- Carries a drive wheel of a floor robot and turns it from the last gear. Datum: inboard face of the gear case, z toward the gears (mm).
- Two plain bushes, bore 6: z −12 to −6 and −3.2 to 2.8, each with a 12 mm flange at its outer end.
- Wheel hub: z −17 to −12.3; bore 5.99 with two flats 4.42 apart. An M2.5 × 6 screw with a 0.8 mm washer holds it from outside.
- Output gear: z 9.7 to 13.5; bore 5.94 with two flats 4.37 apart. The case's cover is at z 14.
- Another gear passes 4.1 mm from the axis between z 6.1 and 9.1.
- Load: 33 N radial at z −9; torque 0.35 N·m at a stall; 80 rpm.
- End play 0.2 to 0.6 mm.
- Wet floors and cleaner.
- 100,000 a year.

Water and cleaner reach the wheel end, so the shaft is stainless steel. Grade 303 cuts freely, which suits a small turned part with a fine thread.

The journal is 5.97 mm, for 0.03 mm of play in the bushes. Overall length is 30.2 mm. The wheel's load falls in the middle of the outer bush, so the shaft hardly bends.

Both ends carry two opposed flats, 4.4 mm apart. They slide into the wheel and press into the gear. Their shoulders, at z −12.3 and 9.7, set both parts along the axis.

The shaft ends at z −16.8, 0.2 mm inside the hub's face. The screw therefore clamps the wheel and not the shaft's end. The M2.5 thread is 7 mm deep, and the screw engages 5 mm of it.

A 7.6 mm collar from z 3 to 4.5 runs against the inner bush's flange. With the hub at the other end it leaves 0.5 mm of end play. Beyond the collar the plain shaft clears the passing gear by 1.1 mm.

CAD program (build123d, mm):

```python
"""Wheel shaft."""

import math
from build123d import *

DRAFT = 0.6
SIDES = (-1, 1)  # left, right
ARM_LEVELS = (9.7, 6.1, 2.4)  # output gear and the two double gears
SHAFT_D, SHAFT_ENDS, SHAFT_FLAT, SHAFT_SHOULDER, CHAMFER = 5.97, (-16.8, 13.4), 2.2, -12.3, 0.4  # two opposed flats at each end
COLLAR_D, COLLAR_Z, SHAFT_THREAD = 7.6, (3, 4.5), dict(d=2.5, pitch=0.45, depth=7, drill=2.05, drilled=9)
ADD = Mode.ADD
CUT = Mode.SUBTRACT


def polar(r, angle, across=0):
    c, s = math.cos(math.radians(angle)), math.sin(math.radians(angle))
    return r * c - across * s, r * s + across * c


def rect(x0, x1, y0, y1, r=0):
    with BuildSketch() as s:
        with Locations(((x0 + x1) / 2, (y0 + y1) / 2)):
            Rectangle(abs(x1 - x0), abs(y1 - y0))
        if r:
            fillet(s.vertices(), r)
    return s.sketch


def disc(d, at=(0, 0)):
    with BuildSketch() as s:
        with Locations(at):
            Circle(d / 2)
    return s.sketch


def outline(*points):
    turning = sum(a[0] * b[1] - a[1] * b[0] for a, b in zip(points, points[1:] + points[:1]))
    with BuildSketch() as s:
        Polygon(*(points if turning > 0 else points[::-1]), align=None)
    return s.sketch


def rise(sketches, z0, z1, taper=DRAFT, mode=ADD, on=Plane.XY):
    """Extrudes from z0 to z1 over a plane. The sketch is true at z0 and narrows from there by its draft."""
    solids = []
    for sketch in sketches if isinstance(sketches, list) else [sketches]:
        for face in sketch.faces():
            solid = Solid.extrude(face.moved(Pos(0, 0, z0)), (0, 0, z1 - z0))
            if taper:
                sides = [f for f in solid.faces() if abs(f.normal_at().Z) < 0.5]
                solid = solid.draft(sides, Plane((0, 0, z0), z_dir=(0, 0, z1 - z0)), taper)
            solids.append(solid.moved(on.location))
    return add(solids, mode=mode)


def post(places, d, z0, z1, taper=DRAFT, mode=ADD, on=Plane.XY):
    return rise([disc(d, at) for at in (places if isinstance(places, list) else [places])], z0, z1, taper, mode, on)


def bore(places, d, z0, z1, taper=0, on=Plane.XY):
    return post(places, d, z0, z1, taper, CUT, on)


def turned(*profile, half=180, mode=ADD, at=(0, 0)):
    """Revolves a profile of (radius, z) about an upright axis, all round or so many degrees each side of -x."""
    plane = Plane((*at, 0), x_dir=(*polar(1, 180 - half), 0), z_dir=(*polar(1, 90 - half), 0))
    return revolve(plane * outline(*profile), Axis((*at, 0), (0, 0, 1)), 2 * half, mode=mode)


low, high, r = *SHAFT_ENDS, SHAFT_D / 2
with BuildPart() as shaft:
    turned((0, low), (r - CHAMFER, low), (r, low + CHAMFER), (r, high - CHAMFER), (r - CHAMFER, high), (0, high))
    post((0, 0), COLLAR_D, *COLLAR_Z, 0)
    for z in ((low, SHAFT_SHOULDER), (ARM_LEVELS[0], high)):
        rise([rect(s * SHAFT_FLAT, s * SHAFT_D, -SHAFT_D, SHAFT_D) for s in SIDES], *z, 0, CUT)
    bore((0, 0), SHAFT_THREAD["d"], low, low + SHAFT_THREAD["depth"])
    bore((0, 0), SHAFT_THREAD["drill"], low, low + SHAFT_THREAD["drilled"])

result = shaft.part
```
